- Purpose: hold an M10 push screw that moves a gearbox plate toward a rack and sets the tooth backlash.
- Datum: underside of a 20 mm steel carriage plate, which may be threaded.
- Gearbox plate: 20 mm thick, flat against that underside. The screw pushes on its edge, square to it, in the middle.
- Gap from this part to that edge: 10 mm.
- A ring spanner, 25 mm across, must turn on the screw's head under the carriage plate.
- Load: 5 kN back along the screw, if the plate's own clamping slips in a crash.
- Room: 120 mm along the edge, 40 mm away from it, 40 mm down.
- Oil mist and dust; set at assembly and at service. 40 a year.

The piece is a nut that can't move, so a length of 25 mm square S235 bar is enough: sawn to 80 mm, drilled, tapped and blackened.

The M10 thread runs 15 mm below the carriage. That clears the spanner's 12.5 mm radius, and the screw, which reaches from 10 to 20 mm down, still meets the plate's 20 mm edge. The thread is 25 mm long, two and a half diameters.

Two M8 screws of class 12.9 pass up through 9 mm holes, 26 mm to either side of the thread, with 16.5 mm of steel between. Class 8.8 would not do: at about 17 kN each they hold only 4.1 kN. At about 25 kN each, those of class 12.9 hold 2 × 25 × 0.12 = 6 kN by friction, against 5 kN. The push also tips the bar: 5 kN × 15 mm over half its width, 12.5 mm, adds 6 kN to the pair, far below their preload.

The model, in CadQuery:

```python
"""Adjuster. Its top, at z = 25, lies against the underside of the carriage plate; the gearbox plate is on its +Y side."""

import cadquery as cq

CLEAR = {3: 3.4, 4: 4.5, 5: 5.5, 6: 6.6, 8: 9, 10: 11, 12: 13.5, 16: 17.5, 20: 22, 24: 26}

ADJUSTER = (80, 25, 25)
PUSH_SCREW_DROP = 15
ADJUSTER_HOLES = [(-26, 0), (26, 0)]
ADJUSTER_TAP = (0, -ADJUSTER[1] / 2, ADJUSTER[2] - PUSH_SCREW_DROP)

result = (
    cq.Workplane("XY")
    .box(*ADJUSTER, centered=(True, True, False))
    .faces(">Z")
    .workplane()
    .pushPoints(ADJUSTER_HOLES)
    .hole(CLEAR[8])
    .copyWorkplane(cq.Workplane("XZ", origin=ADJUSTER_TAP))
    .hole(10)
)
```
